Design the lid for a revolving head, 200 mm square, that works in a vacuum coater. It keeps coating out from above and also has to hold the side covers in.

The lid lies on a top plate with M3 threads at (±70, ±70) from the centre. The covers are two bent half-shells, 200 mm over their outer faces, with their upper edge 1.5 mm below the plate's face. They meet in the middle of the front and of the back. Each is screwed along its own side, but nothing holds its front and back edges yet. In the middle of all four faces is a slot 74 mm wide that reaches to 5 mm below the plate's face, and parts swing through it, so nothing may hang in front of it. The lid comes off for service. Two a year, with no paint or plating.

The loose edges are at the front and back, two on each, so the lid gets four tabs there that fold down over the covers. They are 38 mm wide and centred 64 mm from the middle, which keeps them 8 mm outside the slots. Each reaches 10 mm below the plate's face and so overlaps the cover by 8.5 mm. The sides have screws already and need no tabs.

Between tab and cover I leave 0.4 mm. The lid then drops on without a fight, and the covers still can't spread.

It is 1.5 mm 304 sheet, laser cut and bent, which suits two a year and needs no finish. The top is 195 x 200 mm: between the tabs its front and back edges stop short of the bends, so the tabs fold freely. Four 3.4 mm holes take M3 button screws, and with those out the lid lifts straight off.

The part in CadQuery (millimetres):

```python
"""Lid. Four tabs hold the covers' front and back. It is drawn on edge, standing on two of its tabs: its upper face looks along +X, with its middle at (11.5, 0, 101.9)."""

import cadquery as cq

SHEET_T = 1.5
HEAD_W = 200
TAB_X, TAB_W, TAB_H, LID_SCREW = 64, 38, 11.5, 70
CLEAR = {2: 2.4, 3: 3.4, 4: 4.5, 5: 5.5, 6: 6.6, 8: 9, 12: 13}

LID_GAP = 0.4  # between a tab and the cover
length = HEAD_W + 2 * LID_GAP + 2 * SHEET_T  # over the tabs

# The folded sheet, with an inner bend radius of SHEET_T
inside = (
    cq.Workplane("XY", origin=(0, 0, SHEET_T))
    .box(TAB_H - SHEET_T, HEAD_W, length - 2 * SHEET_T, centered=(False, True, False))
    .edges("|Y and >X")
    .fillet(SHEET_T)
)
lid = (
    cq.Workplane("XY")
    .box(TAB_H, HEAD_W, length, centered=(False, True, False))
    .edges("|Y and >X")
    .fillet(2 * SHEET_T)
    .cut(inside)
)

# Only the tabs reach round the bends
outline = (
    cq.Workplane("YZ", origin=(0, 0, length / 2))
    .rect(HEAD_W, length - 6 * SHEET_T)
    .extrude(2 * TAB_H, both=True)
    .pushPoints([(-TAB_X, 0), (TAB_X, 0)])
    .rect(TAB_W, 2 * length)
    .extrude(2 * TAB_H, both=True)
)
lid = lid.intersect(outline)

# Screw holes
lid = (
    lid.faces(">X")
    .workplane(origin=(TAB_H, 0, length / 2))
    .rect(2 * LID_SCREW, 2 * LID_SCREW, forConstruction=True)
    .vertices()
    .hole(CLEAR[3])
)

result = lid
```
